A router's handpiece is gripped at two heights, and this is the removable front half of the upper grip. It comes off whenever the handpiece is taken out.

Work from the handpiece's axis and the underside of the grip. The handpiece has a plain band there, 17 mm across and 13.7 mm long. The fixed rear half is 82 mm wide and 12.7 mm high, and its front face lies 0.25 mm behind the axis. It has 2.2 mm pilots for 2.9 mm screws, 18 mm either side of the axis, at mid height and 9.5 mm deep.

The bit takes 10 N sideways, 36 mm below the lower grip, which is 123 mm below this one. That leaves 3 N here. The drive's torque is 0.04 N m at most. Nothing stands in front. Quantity: one a year.

With 3 N to hold, grip and a soft seat matter more than strength. HDPE doesn't mark the handpiece, and one cap is quickly routed from 12.7 mm board, which also fits within the 13.7 mm band. The half-round seat is part of the routed outline; only the two screw holes are drilled from the front.

The seat has the band's own 17 mm diameter. The cap's rear face stops 0.25 mm ahead of the axis, so a 0.5 mm gap is left between the halves and the screws close on the handpiece. The torque asks for only 0.04 N m / 8.5 mm = 4.7 N of friction at the band.

The cap reaches 17 mm ahead of the axis, which leaves 8.5 mm of board in front of the seat. A 25 mm screw then enters the rear half by 7.75 mm. It is 82 mm wide, flush with that half, and its front corners are rounded to 3.5 mm.

CAD program (build123d, mm):

```python
"""Upper holder cap."""

from build123d import *

FRONT = (0, -1, 0)
BELOW = (Align.CENTER, Align.CENTER, Align.MAX)
STANDING = (Align.CENTER, Align.MIN)
SIDES = (-1, 1)
PLATE = 12.7
SPLIT = 0.5  # gap that a clamp's screws draw shut
CORNER_R = 3.5  # rounded outside corners
M2, M3, M4, M6 = 2, 3, 4, 6
ST29 = 2.9
ST35 = 3.5
CLEAR = {M2: 2.2, ST29: 3.2, M3: 3.4, ST35: 3.8, M4: 4.5, M6: 6.6}
HEAD_W = 82
HOLDER_CAP_D = 17
HOLDER_CAP_SCREW_X = 18
NECK_D = 17


def facing(out, point):
    """The place on a face at point, with z along the face's outward normal."""
    return Plane(point, z_dir=out).location


def holes(out, points, d, depth, lead_in=0):
    """Holes into the face that looks along out, with a 90 degree chamfer or countersink of lead_in a side."""
    with Locations(*[facing(out, point) for point in points]):
        Cylinder(d / 2, depth, align=BELOW, mode=Mode.SUBTRACT)
        if lead_in:
            Cone(d / 2, d / 2 + lead_in, lead_in, align=BELOW, mode=Mode.SUBTRACT)


bore = NECK_D
width = HEAD_W

with BuildPart() as cap:
    with BuildSketch() as outline:
        with Locations((0, -HOLDER_CAP_D)):
            Rectangle(width, HOLDER_CAP_D - SPLIT / 2, align=STANDING)
        fillet(outline.vertices().group_by(Axis.Y)[0], CORNER_R)
        Circle(bore / 2, mode=Mode.SUBTRACT)
    extrude(amount=PLATE)
    holes(FRONT, [(side * HOLDER_CAP_SCREW_X, -HOLDER_CAP_D, PLATE / 2) for side in SIDES], CLEAR[ST29], HOLDER_CAP_D)

result = cap.part
```
